A robot's shoulder beam, a thin-walled 20 mm square profile, lies in an open channel of the chest yoke and has to be held down there.

Distances x run from the trunk's axis. The beam starts at x = 35, and the channel ends at x = 80. The channel is 20.26 mm wide and stands 4.5 mm higher than the beam's top; stay below its rim. Two M4 bolts pass vertically through the beam. The one at x = 41 comes from above and screws into the yoke. The one at x = 71 comes from below and has to find its thread in your part.

The arm bends the beam with up to 40 N m over the channel's end, which lifts the beam's inner end. The robot is used indoors. Four a year will do.

A bolt head straight on the thin profile would dent it, so a strip spreads the force over the beam's top. It covers the whole seated length, 45 mm, and is 19.6 mm wide, which drops into the channel with 0.3 mm each side.

The beam tips about x = 80, so the inner bolt holds with a lever of 39 mm: 40 / 0.039 = 1.0 kN. On an M4 thread's stress area of 8.8 mm² that is about 117 MPa.

The strip is 4 mm thick and ends 0.5 mm below the rim. Four millimetres is also all the thread that the outer bolt gets, and 304 stainless holds an M4 thread that short better than aluminium would. The inner hole is countersunk, so its head lies flush.

The blank is laser-cut. The countersink and the thread are made in a jig, which keeps both holes in line with the beam's.

CAD program (build123d, mm):

```python
"""Beam clamp. Lies on the beam, sunk in the yoke; x counts from the trunk's axis. The inner bolt goes down through it, the outer one comes up into its thread."""

import math
from build123d import *

CLEAR = {2: 2.4, 2.5: 2.9, 3: 3.4, 4: 4.5, 5: 5.5, 6: 6.6}
BEAM = (20, 2.5, 5.2, 1.8, 6.3, 11, 4.2, 5, 1.7)
YOKE_END = 80
BEAM_ROOT = 35
BEAM_BOLTS = (41, 71)
STRIP_T = 4
X = Vector(1, 0, 0)
Z = Vector(0, 0, 1)


def facing(at, way, x=None):
    """A place whose z looks that way; its x is up, or along x, unless given."""
    return Plane(at, x_dir=x or (X if abs(Vector(way).Z) > 0.5 else Z), z_dir=way).location


def chamfered(points):
    """A lathe profile (radius, z) from points (diameter, z) or (diameter, z, chamfer)."""
    spots, out = [Vector(p[0] / 2, p[1]) for p in points], []
    for k, point in enumerate(points):
        if len(point) > 2:
            out += [spots[k] + (spots[j] - spots[k]).normalized() * point[2] for j in (k - 1, (k + 1) % len(spots))]
        else:
            out.append(spots[k])
    return [(round(p.X, 4), round(p.Y, 4)) for p in out]


def section(points):
    """The half section of a round piece about z."""
    return Face(Wire.make_polygon([(r, 0, z) for r, z in chamfered(points)]))


def bore(*stages, point=False, lead=0):
    """The room of a stepped hole from z = 0 down: stages are (diameter, depth)."""
    points, top = [(0, 0)], 0
    if lead:
        points, top = [(0, 0), (stages[0][0] + 2 * lead, 0)], -lead
    for d, depth in stages:
        points, top = points + [(d, top), (d, -depth)], -depth
    return Solid.revolve(section(points + [(0, top - point * stages[-1][0] / 2 / math.tan(math.radians(70)))]), 360, Axis.Z)


def countersunk(size, depth):
    return bore((CLEAR[size], depth), lead=(2.24 * size - CLEAR[size]) / 2)


def drill(room, way, spots, clean=True):
    """Cuts that hole at each spot of a face that looks that way."""
    add([room.moved(facing(spot, way)) for spot in spots], clean=clean, mode=Mode.SUBTRACT)


with BuildPart() as strip:
    with BuildSketch():
        with Locations(((BEAM_ROOT + YOKE_END) / 2, 0)):
            RectangleRounded(YOKE_END - BEAM_ROOT, BEAM[0] - 0.4, 2)
    extrude(amount=STRIP_T)
    drill(countersunk(4, STRIP_T), Z, [(BEAM_BOLTS[0], 0, STRIP_T)])
    drill(bore((4, STRIP_T)), Z, [(BEAM_BOLTS[1], 0, STRIP_T)])

result = strip.part
```
